An armature turns at up to 60 rpm with its bearing seats in two V supports. This one takes the left seat, 4 to 18 mm in diameter, with 31 N at worst. Measure from the work axis and from the carriage's face towards the armature.

- Two carbide pads, 12 x 6 x 2 mm, the bottom edge of their upper end rounded to 1.6 mm, are the running faces. They stand at 90°, from 1 to 13 mm up from an apex 5.7 mm below the axis.
- The carriage is 40 mm wide. Its back lies 13 mm before the axis, its top 30 mm below.
- In that back, 12 mm outboard, is a vertical T-guide: neck 8 wide and 4 deep, head 14 wide, 13 deep in all.
- A jack screw moves the V 10 mm up and down through a 7.4 mm barrel nut, 57 mm below the axis.
- An M6 screw from outboard locks it, 63 mm below the axis and 21.5 mm before it.

60 a year.

The running faces must be true to the guide, so blade and T-tongue are one piece of C45, milled and later nickelled. The pads are silver-soldered into flush seats, then ground and lapped together with the steel flanks. A 3 mm relief at the root lets the wheel run off them. A seat touches at half its diameter up the flank, 2 to 9 mm, always on carbide.

The blade is 6 mm thick, as wide as the pads. Below, it spreads with 6.5 mm cutter radii into a 40 mm body as wide as the carriage.

The tongue is 13.9 mm wide in the 14 mm guide and reaches 89 mm below the axis, so 49 mm are still guided with the V fully raised. A groove in its side, 6.2 mm wide, takes the lock screw's tip; its ends stop the travel at 10 mm each way. A 7.5 mm hole, 7 mm deep, holds the barrel nut.

The model, in OpenSCAD:

```openscad
// Left V plate. A thin blade with a 90 degree V on a T-tongue. The origin is on the work axis, in the face toward the armature.

$fn = 96;
eps = 0.01;

DRILL_POINT = 140;
RAIL_W = 42;
RAIL_Y = RAIL_W / 2;
GUIDE_X = 12;
GUIDE_W = 14;
GUIDE_NECK = 8;
GUIDE_LIP = 4;
GUIDE_DEPTH = 13;
GUIDE_PLAY = 0.1;
V_LOCK_Y = 58.5;
V_LOCK_Z = 82;
V_TRAVEL = 10;
V_GROOVE = 1.5;
JACK_NUT_Z = 88;
JACK_HOLE_D = 7.5;
JACK_HOLE_L = 7;
WORK_Y = 101;
WORK_Z = 145;
JOURNAL_D = 8;
V_BLADE_T = 6;
V_PLATE_D = 26;
V_TOP = 6;
V_BOTTOM = -89;
V_APEX = -JOURNAL_D / 2 * sqrt(2);
width = 40;
shoulder = -17;
root = -11;  // of the blade
toe = 12;    // of its slope
V_CHAMFER = 3;
V_FILLET = 6.5;
V_RELIEF = 3;
V_GROOVE_W = 6.2;
V_HOLE_D = 2;
V_HOLE_L = 1.5;
TONGUE_L = GUIDE_DEPTH - 0.2;
TONGUE_NECK = GUIDE_NECK - 0.2;
PAD_FROM = 1;  // up the flank from the apex, for journals of 3 to 24
PAD_L = 12;
PAD_T = 2;
PITCH = 0.7;   // M4
CORE_D = 3.3;

apex = V_APEX - PAD_T * sqrt(2);
pad_end = PAD_FROM + PAD_L;
neck = TONGUE_NECK / 2;
head = (GUIDE_W - GUIDE_PLAY) / 2;
front = -V_PLATE_D / 2;

// A closed outline from its right half.
function mirrored(half) = concat(
    half,
    [for (i = [len(half) - 1 : -1 : 0]) if (half[i][0] != 0) [-half[i][0], half[i][1]]]
);

// The point of the V's rear flank so far along from the apex, and so far under its face.
function v_flank(along, under = 0) =
    [(along + under) / sqrt(2), V_APEX + (along - under) / sqrt(2)];

// A blind hole up along z that ends in the drill's point.
module drilled(diameter, depth) {
    r = diameter / 2;
    rotate_extrude()
        polygon([[0, -eps], [r, -eps], [r, depth], [0, depth + r / tan(DRILL_POINT / 2)]]);
}

// A blind thread, with its core hole three pitches deeper.
module tapped(thread, depth) {
    drilled(CORE_D, depth + 3 * PITCH);
    translate([0, 0, -eps])
        cylinder(d = thread, h = depth + eps);
}

// A slot that is long in z and deep in x.
module slot(travel, width, depth) {
    hull()
        for (end = [-1, 1])
            translate([0, 0, end * travel / 2])
                rotate([0, 90, 0])
                    cylinder(d = width, h = depth);
}

module body() {
    rotate([90, 0, 0])
        linear_extrude(V_PLATE_D, center = true)
            offset(r = -V_FILLET) offset(delta = V_FILLET)
                polygon([
                    [0, V_BOTTOM], [-width, V_BOTTOM], [-width, shoulder], [-toe, shoulder],
                    [-V_BLADE_T, root], [-V_BLADE_T, V_TOP - V_CHAMFER],
                    [-V_BLADE_T + V_CHAMFER, V_TOP], [0, V_TOP]
                ]);
}

module tongue() {
    translate([-GUIDE_X, front, V_BOTTOM])
        linear_extrude(shoulder - V_BOTTOM)
            mirror([0, 1])
                polygon(mirrored([
                    [neck, -eps], [neck, GUIDE_LIP + GUIDE_PLAY],
                    [head, GUIDE_LIP + GUIDE_PLAY], [head, TONGUE_L]
                ]));
}

module v_cut() {
    above = V_TOP + V_RELIEF;  // keeps the rounded upper corners clear of the blade

    // The pads lie flush in their seats; after brazing, pads and flanks are ground and lapped as one, true to the tongue
    translate([-V_BLADE_T - eps, 0, 0])
        rotate([90, 0, 90])
            linear_extrude(V_BLADE_T + 2 * eps)
                offset(r = V_RELIEF / 2) offset(delta = -V_RELIEF / 2)
                    polygon(mirrored([
                        [0, apex], v_flank(pad_end, PAD_T), v_flank(pad_end), [above - V_APEX, above]
                    ]));
    translate([-toe, 0, apex + V_RELIEF / 2])
        slot(V_RELIEF, V_RELIEF, toe + eps);
}

difference() {
    union() {
        body();
        tongue();
    }
    v_cut();

    // The lock screw's tip runs in this groove, whose ends limit the travel
    translate([-GUIDE_X - GUIDE_W / 2, RAIL_Y + V_LOCK_Y - WORK_Y, V_LOCK_Z - WORK_Z])
        slot(2 * V_TRAVEL, V_GROOVE_W, V_GROOVE);

    for (z = [2, -6])
        translate([-V_BLADE_T / 2, front, z])
            rotate([-90, 0, 0])
                drilled(V_HOLE_D, V_HOLE_L);

    translate([-GUIDE_X, front - TONGUE_L, JACK_NUT_Z - WORK_Z])
        rotate([-90, 0, 0])
            drilled(JACK_HOLE_D, JACK_HOLE_L);

    // Spare M4 thread in the face toward the armature, for a probe holder
    translate([0, -2, -66])
        rotate([0, -90, 0])
            tapped(4, 8);
}
```
